Under a needle-washing station, a pot has to catch used disinfectant and rinse water until a pump draws it off. Staff remove it by hand for cleaning.

Take the deck's underside as z = 0, z up, on the pot's axis. The deck has an M36 × 1.5 thread 13.5 mm deep, then a 34.5 mm bore to a flat seat at z = 16. Through that seat comes the wash block's round spigot, 27.9 mm across, ending at z = 4. The joint round the spigot must not leak.

Liquid arrives from a thin tube ending at z = -26, 4 mm off the axis, and from a hole in the spigot 10.7 mm off it. Inflow is about 85 mL a minute; the pump removes 100. A swivelling elbow with an M6 stud 5 mm long takes the drain hose away underneath.

Keep within 34 mm of the axis and above z = -70. There is no pressure. Yearly need: 150.

Everything here is round about one axis, so the pot is turned from polypropylene bar, which resists water-based disinfectants.

Its M36 thread enters the deck until the shoulder of the 48 mm body meets the underside, 0.2 mm before the rim would touch the seat. The body gives a hand something to grip.

A gland 31.1 mm across in the rim holds a 2 mm O-ring against the 27.9 mm spigot. The radial gap is 1.6 mm, so the cord is squeezed by a fifth. The seal is radial and doesn't depend on how hard the pot is tightened.

Below, the 28.4 mm bore narrows by a cone to a 20 mm sump, which catches both streams and leads them to the drain. It ends 18 mm below the thin tube. Sump and cone hold about 16 mL, some 11 s of inflow if the pump stops.

The drain hole is on the axis of the 6 mm floor, so the elbow's place is the same wherever the thread stops.

The model, in build123d:

```python
"""Wash pot. The gland in its rim squeezes a 2 mm O-ring by a fifth, against the wash block's spigot."""

from build123d import *

POT_D = 48
POT_H = 50
POT_THREAD = 36
POT_BORE = 28.4
POT_SEAT = 16
POT_GLAND = (31.1, 2.8)
POT_SUMP = 20
POT_FLOOR = 6
UP = (0, 0, 1)
DOWN = (0, 0, -1)
RIGHT = (1, 0, 0)
FRONT = (0, -1, 0)
HIGH = (Align.CENTER, Align.CENTER, Align.MAX)
ACROSS_Y = Plane((0, 0, 0), RIGHT, FRONT)  # sketch in x and z; its normal points to -y


def seat(at, out=UP, x=None):
    return Location(Plane(origin=at, x_dir=x, z_dir=out))


def seats(spots, out, frame=Location()):
    return [frame * seat(p, out) for p in spots]


def drill(spots, out, d, depth):
    with Locations(*seats(spots, out)):
        Cylinder(d / 2, depth, align=HIGH, mode=Mode.SUBTRACT)


def outline(*corners):
    """A polygon; a third number rounds its corner."""
    with BuildSketch() as sketch:
        Polygon(*[c[:2] for c in corners], align=None)
        for c in corners:
            if len(c) > 2:
                fillet(sketch.vertices().sort_by_distance(c[:2])[0], c[2])
    return sketch.sketch


def turned(*corners, mode=Mode.ADD):
    revolve(ACROSS_Y * outline(*corners), Axis.Z, mode=mode)


r, root, nose, (gland, deep) = POT_THREAD / 2, POT_THREAD / 2 - 1.2, POT_SEAT - 0.2, POT_GLAND
with BuildPart() as pot:
    turned((0, -POT_H), (POT_D / 2, -POT_H, 3), (POT_D / 2, 0), (root, 0), (root, 3), (r, 3), (r, 10), (root, 11.2), (root, nose), (gland / 2 + 0.3, nose), (gland / 2, nose - 0.5),
           (gland / 2, POT_SEAT - deep), (POT_BORE / 2, POT_SEAT - deep), (POT_BORE / 2, 2), (POT_SUMP / 2, -6), (POT_SUMP / 2, POT_FLOOR - POT_H), (0, POT_FLOOR - POT_H))
    drill([(0, 0, -POT_H)], DOWN, 6, POT_FLOOR)  # on the axis, so that it doesn't matter where the pot's thread ends

result = pot.part
```
